Four lead batteries of 9 kg each ride in a robot's cabinet. Please design what holds them together and carries their electrics. 20 a year.

Datum: the cabinet floor and the middle of the pack; x across, y to the rear, in mm. The batteries lie two wide, base to base, and two high: 350 across, 250 high, 166 deep. Their terminals face the cabinet's sides, 14 wide, at y ±62, and must stay free. Batteries slide in from the front.

Behind them stand two posts at x ±95, y 87.8, 25.4 × 9.5, their tops 252 up, with M4 threads. The cabinet's front panel closes at y −91, and a foam pad on it, 12 thick, presses the pack against the posts. The floor has holes for M4 screws from below at x ±194, y ±30. The controller's face is at y 94, the side panels at x ±257.

To be carried: an inverter (3 kg, 280 × 124, holes at x ±146), a contactor (holes 72 apart) and a fuse box (M4 threads 40 apart). The robot brakes at 1.5 m/s².

A hoop over the pack holds it on both sides and on top, and leaves the front open for loading. It is one strip of 3.04 mm 5052, laser-cut and bent four times; this alloy takes a bend radius of one thickness.

Inside it measures 353 × 252 mm, which gives the batteries 1.5 mm at each side and 2 mm above. The straps are 90 mm wide, so they end 10 mm short of the terminals.

Braking pushes the pack with 36 × 1.5 = 54 N. The feet take that across the robot. Lengthwise the pack sits between the posts and the front panel's pad. The posts are only 9.5 mm thick that way, so two tabs on the top reach back and brace them against the hoop, whose straps are far stiffer; the tabs end 0.5 mm before the controller.

The top widens to 320 × 124 mm as a shelf for the inverter. Contactor and fuse box sit on one strap. Clinched studs hold inverter and contactor, and clinched nuts in the feet take the screws from below. The fuse box's screws go in from inside, with flush heads, before the batteries.

CAD program (CadQuery, mm):

```python
"""Battery frame."""

import cadquery as cq

BOTH = (-1, 1)
CLEARANCE = {4: 4.5}
SUNK_HEAD = 2.24  # ISO 10642, times the thread
PANEL = 3.04
PLATE = 4.76
THICK = 7.94
BAR = 25.4
HEAD_TOP = 340
DECK_TOP = HEAD_TOP + THICK
BATTERY = (166, 125, 175)
CAB_FLOOR = DECK_TOP + PLATE
STACK_Y, STACK_PLAY, STACK_POST, CUTOUT_Z, FUSE_BOX_Z = -185, 1.5, 9.525, 420, 560

UNIT_EARS = {"Contactor": (0, 36), "Inverter": (146, 0)}
STACK_POSTS = [(s * 95, (BATTERY[0] + STACK_POST) / 2) for s in BOTH]  # from the middle of the stack
STACK_TOP, STACK_SIDE = CAB_FLOOR + 2 * BATTERY[1] + 2 + PANEL, BATTERY[2] + STACK_PLAY + PANEL

STACK_FOOT, STACK_WIDE, STACK_SHELF = 30, 90, (320, 124)
CLINCH_SHANK = 5.4


def make_battery_frame():
    """A hoop that the four batteries slide into, base to base. Its straps leave their terminals free toward the side panels,
    and its top carries the inverter. Drawn where it stands in the robot: the brief's datum lies at (0, -185, 352.7)"""
    foot, inside = BATTERY[2] + STACK_FOOT, STACK_SIDE - PANEL
    foot_top, ceiling = CAB_FLOOR + PANEL, STACK_TOP - PANEL

    # The hoop, bent at a radius of its thickness
    half = [
        (inside, ceiling),
        (inside, CAB_FLOOR),
        (foot, CAB_FLOOR),
        (foot, foot_top),
        (STACK_SIDE, foot_top),
        (STACK_SIDE, STACK_TOP),
    ]
    frame = (
        cq.Workplane("XZ", origin=(0, STACK_Y, 0))
        .polyline(half + [(-x, z) for x, z in reversed(half)])
        .close()
        .extrude(STACK_WIDE / 2, both=True)
    )
    bends = [
        (inside, CAB_FLOOR, 2 * PANEL),
        (STACK_SIDE, foot_top, PANEL),
        (inside, ceiling, PANEL),
        (STACK_SIDE, STACK_TOP, 2 * PANEL),
    ]
    for x, z, radius in bends:
        for s in BOTH:
            corner = cq.selectors.NearestToPointSelector((s * x, STACK_Y, z))
            frame = frame.edges(corner).fillet(radius)

    # The shelf, with a tab to each post
    top = cq.Workplane("XY", origin=(0, STACK_Y, STACK_TOP))
    reach = STACK_POSTS[0][1] + STACK_POST / 2 + 1
    shelf = (
        top.rect(*STACK_SHELF)
        .extrude(-PANEL)
        .pushPoints([(x, reach / 2) for x, _ in STACK_POSTS])
        .rect(BAR, reach)
        .extrude(-PANEL)
    )
    frame = frame.union(shelf)

    # Posts and inverter
    frame = frame.copyWorkplane(top).pushPoints(STACK_POSTS).hole(CLEARANCE[4], PANEL)
    ear = UNIT_EARS["Inverter"][0]
    frame = frame.copyWorkplane(top).pushPoints([(s * ear, 0) for s in BOTH]).hole(4, PANEL)

    # Clinched screws in the feet
    feet = cq.Workplane("XY", origin=(0, STACK_Y, foot_top))
    frame = frame.copyWorkplane(feet).rarray(2 * (BATTERY[2] + 19), 60, 2, 2).hole(CLINCH_SHANK, PANEL)

    # Contactor and fuse box on the left side, the latter's screws sunk from within
    wall = cq.Workplane("YZ", origin=(-inside, STACK_Y, 0))
    ear = UNIT_EARS["Contactor"][1]
    frame = frame.copyWorkplane(wall).pushPoints([(s * ear, CUTOUT_Z) for s in BOTH]).hole(4, PANEL)
    return (
        frame.copyWorkplane(wall)
        .pushPoints([(s * 20, FUSE_BOX_Z) for s in BOTH])
        .cskHole(CLEARANCE[4], SUNK_HEAD * 4, 90, PANEL)
    )


result = make_battery_frame()
```
